A feeder pushes table tennis balls, 40.0 to 40.6 mm, along a level duct that turns upward. Design the left half of that elbow, split on its middle plane y = 0. x runs from the upright axis toward the feeder; heights are above the table.

The level axis is at height 86.5 and meets the feeder's channel at x 107.7; the channel's side walls end at height 108 and it is open on top. From that height up a round hood, 138 mm across about x 178.7, y -44, stands on the feeder. The upright end enters a 65 mm bore whose lower face is at 174; in it the end of a turning spindle, with a 45 mm bore for the balls, stands at 176.8. A stalled feeder pushes with 30 N.

The right half has five screw pilots for 2.9 mm screws, at (100, 59.5), (70, 113.5), (-3, 83.5), (27, 165) and (-27, 165). At the second is a round 5.1 mm seat, at the last a 5.1 x 5.7 slot pointing at it; both are 1 mm deep. A boss of the base ends at x 80, y -31, height 96, screwed from below. This half also carries a 7 mm wide leaf spring that checks the balls, fixed by a 2.2 mm screw on the level axis's height at x 58, y -29, and reaching in between x 73 and 96. 10,000 a year.

Balls must slide round the bend with little push, so the duct is acetal, moulded in halves to give a smooth bore without a core round the corner. The bore is 43 mm, 2.4 more than the largest ball, the bend's radius is 55 mm, and the wall is 2.5 mm.

Only two of the five ears carry 5.0 mm spigots. One fixes the position in the round seat; the other slides in the slot, which takes up the difference in shrinkage between the two mouldings over 110 mm. The screw holes are 3.4 mm for the same reason.

A flange 64.6 mm across centres the upper end in its bore. The lug under the base's boss has a 3.2 mm slot open to the side, so that it leaves the mould without a slide. The slot forgives a boss that stands too far out; inward and along the duct the 2.9 mm screw has only 0.15 mm. A small roof reaches past the level end and covers the start of the open channel. For the spring there are a screw boss, a pad that bends the leaf to preload it, and a window 9 mm wide.

CAD program (CadQuery, mm):

```python
"""Elbow left."""

from math import radians, sqrt, tan
import cadquery as cq

WALL = 2.5
DRAFT = 1.0
RIB_DRAFT = 0.6
BORE = 43  # ball duct
PIPE = BORE + 2 * WALL
SMALL_BOSS = 5.2
SMALL_PILOT = 1.75
FEED_X = 184
POCKET_R = 44
FLOOR_Z = 65  # floor of the feeder's channel, above the table
BOWL_TOP, DUCT_Z, BEND_R = FLOOR_Z + BORE, FLOOR_Z + BORE / 2, 55
MOUTH_X = -71  # the bowl's outlet, from the rotor's axis
ELBOW_END = sqrt(FEED_X**2 - POCKET_R**2) + MOUTH_X - 0.3
LUG_X, LUG_Y, LUG_Z = 80, 31, DUCT_Z + 9.5
EAR, EAR_D = PIPE / 2 + 3, 7.4
EAR_SPIGOT, EAR_CLEAR = 5, 3.4  # the screw holes are as ISO 273 medium for M3
ELBOW_EARS = [
    (100, DUCT_Z - EAR),
    (70, DUCT_Z + EAR),
    (BEND_R - (BEND_R + EAR) * sqrt(0.5), DUCT_Z + BEND_R - (BEND_R + EAR) * sqrt(0.5)),
    (EAR, 165),
    (-EAR, 165),
]
ELBOW_REGISTER = [ELBOW_EARS[1], ELBOW_EARS[4]]  # the ears with a spigot: in the round seat, in the slot
SPRING_Y = 29
SPRING_X = 58
BEARING_OUT = 65
PLATE_Z = 174
ELBOW_TOP = PLATE_Z + 2.3


def elbow_pipe(d, past=0):
    """Half of a solid duct, on the -y side: down from the top, through the bend, and on to the elbow's end."""
    r = d / 2
    knee = cq.Workplane("XY", origin=(0, 0, DUCT_Z + BEND_R)).moveTo(-r, 0).threePointArc((0, -r), (r, 0)).close()
    upright = knee.extrude(ELBOW_TOP + past - DUCT_Z - BEND_R)
    bend = (
        cq.Workplane("XY", origin=(0, 0, DUCT_Z + BEND_R))
        .moveTo(-r, 0)
        .threePointArc((0, -r), (r, 0))
        .close()
        .revolve(90, (BEND_R, 0), (BEND_R, -1))
    )
    run = (
        cq.Workplane("YZ", origin=(BEND_R, 0, DUCT_Z))
        .moveTo(0, -r)
        .threePointArc((-r, 0), (0, r))
        .close()
        .extrude(ELBOW_END - BEND_R + past)
    )
    return upright.union(bend).union(run)


end = ELBOW_TOP

# flange that centres the upper end in the 65 mm bore
flange = (
    cq.Workplane("XZ")
    .polyline([
        (BORE / 2 + 1, end - 2.6),
        (BEARING_OUT / 2 - 0.2, end - 2),
        (BEARING_OUT / 2 - 0.2, end - 0.5),
        (BORE / 2 + 1, end),
    ])
    .close()
    .revolve(180, (0, 0), (0, -1))
)

# Screw ears on the parting face, with clear holes; two spigots set the halves to each other
ear = cq.Solid.makeCone(EAR_D / 2, EAR_D / 2 - WALL * tan(radians(DRAFT)), WALL)
ears = cq.Workplane("XZ").pushPoints(ELBOW_EARS).eachpoint(lambda loc: ear.moved(loc), True)
spigots = cq.Workplane("XZ").pushPoints(ELBOW_REGISTER).circle(EAR_SPIGOT / 2).extrude(-0.8)
ear_holes = cq.Workplane("XZ", origin=(0, 1, 0)).pushPoints(ELBOW_EARS).circle(EAR_CLEAR / 2).extrude(6)

lug = cq.Workplane("XZ", origin=(LUG_X, -20, LUG_Z - 1.4)).rect(12, 3).extrude(16, taper=RIB_DRAFT)
lug_slot = (
    cq.Workplane("XY", origin=(LUG_X, -(LUG_Y - 1.6 + 45) / 2, LUG_Z - 4))
    .rect(3.2, 45 - (LUG_Y - 1.6))
    .extrude(5)
    .edges("|Z")
    .fillet(1.5)
)

# covers the bowl's channel
roof = (
    cq.Workplane("XY", origin=(0, 0, BOWL_TOP - 1))
    .polyline([(ELBOW_END - 5, 0), (ELBOW_END + 17, 0), (ELBOW_END + 10, -10), (ELBOW_END - 4.5, -10)])
    .close()
    .extrude(5)
    .intersect(
        cq.Workplane("XZ", origin=(75, 0, BOWL_TOP + (WALL - 0.1) / 2))
        .rect(150, WALL - 0.1)
        .extrude(11, taper=RIB_DRAFT)
    )
)

# A ball spring's boss and the pad that preloads it; its pilot hole and the window through which it reaches
boss_r = (SMALL_BOSS + 0.6) / 2
boss = cq.Solid.makeCone(
    boss_r,
    boss_r + 6.8 * tan(radians(DRAFT)),
    6.8,
    cq.Vector(SPRING_X, -SPRING_Y, DUCT_Z),
    cq.Vector(0, 1, 0),
)
pad_spread = 2 * 6.1 * tan(radians(DRAFT))
pad = (
    cq.Workplane("XZ", origin=(SPRING_X + 12, -SPRING_Y - 0.2 + 6.1, DUCT_Z))
    .rect(2 + pad_spread, 6 + pad_spread)
    .extrude(6.1, taper=DRAFT)
)
pilot = cq.Workplane("ZX", origin=(SPRING_X, -SPRING_Y, DUCT_Z)).circle(SMALL_PILOT / 2).extrude(6.7)
window = (
    cq.Workplane("ZX", origin=(SPRING_X + 26.25, -SPRING_Y + 1.5, DUCT_Z))
    .placeSketch(cq.Sketch().rect(9, 23.5).vertices().fillet(1.5))
    .extrude(9, taper=DRAFT)
)

result = (
    elbow_pipe(PIPE)
    .union(flange)
    .union(ears)
    .union(spigots)
    .union(lug)
    .union(roof)
    .cut(ear_holes)
    .cut(elbow_pipe(BORE, 1))
    .cut(lug_slot)
    .union(boss)
    .union(pad)
    .cut(pilot)
    .cut(window)
)
```
